- Closes the battery well in the base of a rental welding robot. It comes off whenever the cells are changed.
- Datum: centre of the well, on the machined top face round it. x runs forward, y across.
- Well opening: x ±35, y ±85, corners of 11 mm radius. Nothing inside stands above the face.
- Four M5 threads, 11 deep, at x ±41, y ±93.
- The flat face ends at x ±53 and y ±117. A turning skirt passes 24 mm above its front edge.
- Load: a fitter's boot, 800 N, spread over 100 mm each way.
- Weld spatter and grinding dust; no hosing down.
- 300 a year.

The boot sets the thickness. Spread over 100 × 100 mm, 800 N presses with 0.08 N/mm². Across the 70 mm opening that gives 0.08 × 70² / 8 = 49 N mm per mm of width. In 2 mm sheet that is 74 MPa, about half of the 140 MPa or so at which soft DC01 may begin to yield. At 1.5 mm it would be 131 MPa, with hardly any margin.

A flat plate is enough, since nothing stands above the face. It is laser-cut, which needs no tool, then deburred and painted against rust.

The lid measures 100 × 204 mm. It laps the opening by 15 mm at the sides and 17 mm at the ends, and leaves 9 mm from each screw's centre to the edge. The holes are 5.5 mm. Corners of 8 mm radius spare hands and paint. There is no gasket: the lap keeps out spatter and most dust, but not a water jet.

The part in CadQuery (millimetres):

```python
"""Battery lid. The origin is on the axis about which the robot turns, 252 in front of the well's centre; z = 0 is the machined face."""

import cadquery as cq

CLEAR = {5: 5.5}  # ISO 273 medium


def grid(us, vs):
    return [(u, v) for u in us for v in vs]


SHEET = 2
BATTERY_LID = (-302, -202, -102, 102, 8)
BATTERY_LID_TAPS = grid((-293, -211), (-93, 93))

u0, u1, v0, v1, r = BATTERY_LID

result = (
    cq.Workplane("XY")
    .center((u0 + u1) / 2, (v0 + v1) / 2)
    .rect(u1 - u0, v1 - v0)
    .extrude(SHEET)
    .edges("|Z")
    .fillet(r)
    # Clearance holes over a pattern of taps
    .faces(">Z")
    .workplane(origin=(0, 0, 0))
    .pushPoints(BATTERY_LID_TAPS)
    .hole(CLEAR[5])
)
```
